The two rear castors of a 55 kg delivery robot stand on one beam that rocks about a lengthwise pin, so that all wheels stay on the ground. Design that beam. The datum is the middle of the pin: x across, y along the pin, z up.

- Pin: 12 mm, in two flanged plain bushes of 14 mm outside diameter with 1 mm flanges. The supporting ears' inner faces are at y = ±23.2, and the ears reach from x = -14 to 14.
- Castor plates: 77 x 64 mm, with swivels at x = ±100, top faces at z = 3, and four M6 bolts each on 60 x 46 mm, put in from below.
- Rubber stops: faces at z = 23.9, from x = 133 to 147 on each side. They must end the rocking at 5 degrees.
- The support's underside is at z = 19 above the pin, from x = -32 to 32.
- A kerb puts 440 N on a wheel, which trails its swivel by 35 mm in any direction.
- Wet, gritty surroundings; 20 a year.

Flat bar of aluminium 6061-T6, milled in a few set-ups, gives a stiff plate and a true bore in one piece.

The plate is 8 mm thick and lies straight on the castors, from z = 3 to 11. That leaves 8 mm below the support for rocking, and enough thread for M6 bolts from below without nuts. It is 66 mm wide over the castors and narrows to 44 mm at the pin. With a wheel trailing outward, 440 N acts 123 mm from the boss: 54 N m on 469 mm³ is 115 MPa, under half of yield.

The length follows from the stops. At 5 degrees the top edge of a 296 mm beam rises to 148 sin 5° + 11 cos 5° = 23.9 mm, just where the rubber is.

The boss is 44 mm long, so two bush flanges leave 0.4 mm of play between the ears. Its 14 mm bore has lead-ins for pressing the bushes. A 34 mm window over each castor saves weight.

The model, in build123d:

```python
"""Rocker beam."""

from build123d import *

SIDES = (1, -1)  # right, left
UP = (Align.CENTER, Align.CENTER, Align.MIN)
CUT = Mode.SUBTRACT
LEAD = 0.5
CASTOR_H = 124
CASTOR_X = 100
CASTOR_HOLES = [(sx * 30, sy * 23) for sx in SIDES for sy in SIDES]
ROCKER_Z = 121
BEAM_L = 296
BEAM_W = 66
BEAM_T = 8
BOSS_R = 12
BOSS_W = 44
BEAM_WINDOW = 34
BUSH_D = 14


def level(z):
    return Plane.XY.offset(z)


def block(x0, x1, y0, y1, z0, z1, mode=Mode.ADD):
    """A box between two corners."""
    with Locations(((x0 + x1) / 2, (y0 + y1) / 2, (z0 + z1) / 2)):
        return Box(abs(x1 - x0), abs(y1 - y0), abs(z1 - z0), mode=mode)


def aim(point, way, x_dir=None):
    """A place whose z points along way."""
    return Location(Plane(origin=point, z_dir=way, x_dir=x_dir))


def rod(d, z0, z1, mode=Mode.ADD, at=((0, 0),)):
    """Cylinders along z."""
    with Locations(*[(x, y, (z0 + z1) / 2) for x, y in at]):
        return Cylinder(d / 2, abs(z1 - z0), mode=mode)


def bore(d, start, way, depth, mode=CUT):
    """A cylinder from a point along a way."""
    with Locations(aim(start, way)):
        return Cylinder(d / 2, depth, align=UP, mode=mode)


def lead_in(d, mouth, way):
    """Chamfers the mouth of a bore."""
    with Locations(aim(mouth, way)):
        return Cone(d / 2 + LEAD, d / 2, LEAD, align=UP, mode=CUT)


BEAM_FOOT, BOSS_FOOT = CASTOR_H - ROCKER_Z, -BOSS_R
BEAM_TOP = BEAM_FOOT + BEAM_T
BEAM_HOLES = [(s * CASTOR_X + x, y) for s in SIDES for x, y in CASTOR_HOLES]


def beam_outline():
    with BuildSketch() as shape:
        half = [(BEAM_L / 2, BEAM_W / 2), (58, BEAM_W / 2), (36, BOSS_W / 2)]
        top = half + [(-x, y) for x, y in reversed(half)]
        Polygon(*top, *[(-x, -y) for x, y in top], align=None)
        fillet(shape.vertices(), 10)
    return shape.sketch


with BuildPart() as beam:
    extrude(level(BEAM_FOOT) * beam_outline(), amount=BEAM_T, dir=(0, 0, 1))
    block(-BOSS_R, BOSS_R, -BOSS_W / 2, BOSS_W / 2, BOSS_FOOT, BEAM_TOP)
    bore(BUSH_D, (0, -BEAM_W, 0), (0, 1, 0), 2 * BEAM_W)
    for s in SIDES:
        lead_in(BUSH_D, (0, s * BOSS_W / 2, 0), (0, -s, 0))
    rod(6, BEAM_FOOT, BEAM_TOP, CUT, BEAM_HOLES)
    rod(BEAM_WINDOW, BEAM_FOOT, BEAM_TOP, CUT, [(s * CASTOR_X, 0) for s in SIDES])

result = beam.part
```
